Two parallel mild steel plates of a robot's locating frame have to be tied together by this strut, one of five. With the origin in the middle of the tool flange's face and z pointing forward, it runs from (−22, 120, 112) on the front of the first plate to (−25, −45, 450) on the back of the second, and it carries up to 5 kN in either direction along its length. The second plate is a disc 180 mm across on the z axis with a 24 mm hole in its middle. The frame's weight counts against the robot's payload; yearly need is 800, for indoor use.

The two points lie 338 mm apart in z and 165 mm sideways, so the strut is 376 mm long on its centre line and leans 26°. Since the plates are parallel, both ends get the same 26° mitre and sit flat for an all-round weld. A saw does that in two cuts from round tube.

I take S235 tube 20 mm across with a 4 mm wall. Its section is 201 mm², so 5 kN gives 25 MPa. Buckling is far off: with pinned ends Euler's load is about 100 kN, twice what makes the tube yield. A thinner wall would carry the load too, but 4 mm is easier to weld to thick plate without burning through.

On the disc the foot ends about 63 mm from the axis, inside the 90 mm rim and well clear of the hole.

The model, in FreeCAD:

```python
"""Near strut, along its own z: the origin is the middle of its end on the first plate, at (-22, 120, 112) from the tool flange."""

import math

import FreeCAD as App
import Part
from FreeCAD import Vector

GRIPPER = {"tube": 20, "wall": 4}
STRUTS = {"near": ((-22, 120, 112), (-25, -45, 450))}


def sleeve(od, bore, z0, z1):
    outside = Part.makeCylinder(od / 2, z1 - z0, Vector(0, 0, z0))
    inside = Part.makeCylinder(bore / 2, z1 - z0, Vector(0, 0, z0))
    return outside.cut(inside)


def strut_run(name):
    """A strut's length and the mitre of its two ends."""
    start, end = [Vector(*p) for p in STRUTS[name]]
    run = end - start
    return round(run.Length, 2), round(math.degrees(run.getAngle(Vector(0, 0, 1))), 2)


name = "near"

length, mitre = strut_run(name)
tube = sleeve(GRIPPER["tube"], GRIPPER["tube"] - 2 * GRIPPER["wall"], -20, length + 20)

# The two mitred ends are parallel: a tilted slab keeps what lies between them
slab = Part.makeBox(2 * length, 2 * GRIPPER["tube"], length * math.cos(math.radians(mitre)),
                    Vector(-length, -GRIPPER["tube"], 0))
slab.rotate(Vector(0, 0, 0), Vector(0, 1, 0), mitre)

result = tube.common(slab)
Part.show(result)
```
